- Skim milk leaves a spinning drum through this piece. Moving it in or out sets how thick the cream is.
- Datum: the stainless drum neck's outer face, 20 mm from the drum's axis; depths count inward.
- Neck: a 6 mm counterbore, 3.6 deep, then an M5 × 0.5 thread to depth 6.5.
- Beyond lies another neck, its face at depth 9.0 but up to 0.4 mm nearer. Never touch it.
- With the screw flush, 44 L/h must pass while the milk presses as if its free surface stood at 10.8 mm radius.
- Travel: at least 0.7 mm inward, to a stop, and 0.35 mm outward.
- Set with a 2.5 mm hex key, drum stopped. A 4.2 × 1 O-ring must hold the setting.
- 9,000 rpm; warm milk, daily washing.
- 3,000 a year.

The inner end sets the radius from which skim milk drains, so length comes first. At 7.5 mm it lies at 12.5 mm radius when flush. Two turns further in, the head meets the counterbore's floor, and the end is still 0.5 mm from the other neck, or 0.1 mm at its worst run-out.

The metering hole is 2.1 mm across and 1.5 mm long: 0.6 × 3.46 mm² × 5.9 m/s = 44 L/h. Behind it the bore opens to 2.5 mm and ends in a broached hex socket.

The head is 5.9 mm across. Its groove, 4.4 mm across and 1.3 mm wide, squeezes the O-ring by 20 % in the counterbore, and that friction keeps the setting. A relief behind the head lets the thread be cut clean.

I turn it from C260 brass, which doesn't seize in a stainless thread. The price is copper alloy in contact with milk, which needs a migration test.

The part in OpenSCAD (millimetres):

```openscad
/*
Regulating screw. The skim milk leaves through it: screwed outward, it gives more skim milk and thicker cream. An O-ring in its head keeps the setting.
*/

$fn = 96;
eps = 0.01;

REGULATOR_D = 5;
REGULATOR_L = 7.5;
REGULATOR_KEY = 2.5;
METER_D = 2.1;  // with the screw flush, this hole passes 44 L/h of skim milk, which gives 35 % cream
METER_L = 1.5;
GLAND_D = 6;
REGULATOR_HEAD_H = 2.6;
RELIEF_D = 4.3;
RELIEF_W = 1.1;
RING_GROOVE_D = 4.4;
RING_W = 1.3;
REGULATOR_OUT = [
    [REGULATOR_D / 2 - 0.5, -REGULATOR_L],
    [REGULATOR_D / 2, 0.5 - REGULATOR_L],
    // thread relief under the head
    [REGULATOR_D / 2, -REGULATOR_HEAD_H - RELIEF_W],
    [RELIEF_D / 2, -REGULATOR_HEAD_H - RELIEF_W],
    [RELIEF_D / 2, -REGULATOR_HEAD_H],
    [GLAND_D / 2 - 0.05, -REGULATOR_HEAD_H],
    // O-ring groove, halfway up the head
    [GLAND_D / 2 - 0.05, -(REGULATOR_HEAD_H + RING_W) / 2],
    [RING_GROOVE_D / 2, -(REGULATOR_HEAD_H + RING_W) / 2],
    [RING_GROOVE_D / 2, -(REGULATOR_HEAD_H - RING_W) / 2],
    [GLAND_D / 2 - 0.05, -(REGULATOR_HEAD_H - RING_W) / 2],
    [GLAND_D / 2 - 0.05, 0]
];
REGULATOR_IN = [
    [REGULATOR_KEY / 2, 0],
    [REGULATOR_KEY / 2, METER_L - REGULATOR_L],
    [METER_D / 2, METER_L - REGULATOR_L - 0.1],
    [METER_D / 2, -REGULATOR_L]
];

// The solid that a profile sweeps round the z axis.
// Turned by half a facet, so that the bore's corners stay clear of the key's flats.
module turned(profile) {
    rotate(180 / $fn)
        rotate_extrude()
            polygon(profile);
}

module key() {
    translate([0, 0, -REGULATOR_HEAD_H])
        cylinder(h = REGULATOR_HEAD_H + eps, d = REGULATOR_KEY / cos(30), $fn = 6);
}

module screw() {
    difference() {
        turned(concat(REGULATOR_OUT, REGULATOR_IN));
        key();
    }
}

screw();
```
